An electronics box weighing under 1 kg rides on top of a drone's carbon arm tube, and this part holds it down from below. Measured from the tube's axis, with x along it from the box's middle:

- the tube is 55 mm across and must not be drilled or dented;
- the box's floor has its underside at z 29, with M4 bolts coming down at x −30 and 35, y ±37;
- the box rests on the tube at x −30 and 35;
- landings reach 2 g, and the motor shakes the arm all day;
- spray and washing water must not collect.

Yearly need: 800, four to a drone.

The bolts have to pull the tube up against the box without marking it, which calls for a wide, smooth wrap. I use 2 mm 5052-H32 sheet, since it bends at a 2 mm inside radius without cracking. The blank is laser cut, rolled round the tube and flanged outward, then anodised.

Two bands, each 20 mm wide, pass under the tube at x −30 and 35, directly below the places where the box rests. The clamping force therefore goes straight through the tube and does not bend it. Webs from z 6 to 21 join the bands on both sides, so it is one piece to fit. Between the bands the underside is open, and water runs off.

The flanges' upper faces lie at z 28.5, which leaves 0.5 mm to the box's floor. The bolts draw on that gap, so they tighten the strap before the flanges can meet the floor.

The model, in CadQuery:

```python
"""Controller strap."""

import cadquery as cq

ARM_D = 55
ESC_EAR_X = (-30, 35)
ESC_EAR_Y = 37
STRAP_T, STRAP_R, STRAP_TOP, STRAP_REACH, STRAP_BAND, STRAP_ARCH, STRAP_NOTCH = 2, 2, 28.5, 44, 20, 6, 21
CLEAR = {3: 3.4, 4: 4.5, 5: 5.5, 6: 6.6, 8: 9}
BOTH = (1, -1)

ESC_EARS = [(x, s * ESC_EAR_Y) for x in ESC_EAR_X for s in BOTH]
STRAP_X = ESC_EAR_X[0] - STRAP_BAND / 2, ESC_EAR_X[1] + STRAP_BAND / 2

r, t, under = ARM_D / 2, STRAP_T, STRAP_TOP - STRAP_T
bend_y, bend_z = r + t + STRAP_R, under - STRAP_R
strap = (
    cq.Workplane("YZ")
    .workplane(offset=STRAP_X[0])
    .moveTo(-STRAP_REACH, STRAP_TOP)
    .lineTo(-bend_y, STRAP_TOP)
    .tangentArcPoint((-r, bend_z), relative=False)
    .lineTo(-r, 0)
    .threePointArc((0, -r), (r, 0))
    .lineTo(r, bend_z)
    .tangentArcPoint((bend_y, STRAP_TOP), relative=False)
    .lineTo(STRAP_REACH, STRAP_TOP)
    .lineTo(STRAP_REACH, under)
    .lineTo(bend_y, under)
    .tangentArcPoint((r + t, bend_z), relative=False)
    .lineTo(r + t, 0)
    .threePointArc((0, -r - t), (-r - t, 0))
    .lineTo(-r - t, bend_z)
    .tangentArcPoint((-bend_y, under), relative=False)
    .lineTo(-STRAP_REACH, under)
    .close()
    .extrude(STRAP_X[1] - STRAP_X[0])
)

window = STRAP_X[1] - STRAP_X[0] - 2 * STRAP_BAND
for z0, z1, radius in ((-ARM_D, STRAP_ARCH, STRAP_ARCH), (STRAP_NOTCH, ARM_D, 2)):
    strap = strap.cut(
        cq.Workplane("XY", origin=(sum(STRAP_X) / 2, 0, (z0 + z1) / 2))
        .box(window, 2 * STRAP_REACH, z1 - z0)
        .edges("|Y")
        .fillet(radius)
    )

# clamp screws
strap = (
    strap.copyWorkplane(cq.Workplane("XY", origin=(0, 0, STRAP_TOP)))
    .pushPoints(ESC_EARS)
    .hole(CLEAR[4], t)
)

result = strap
```
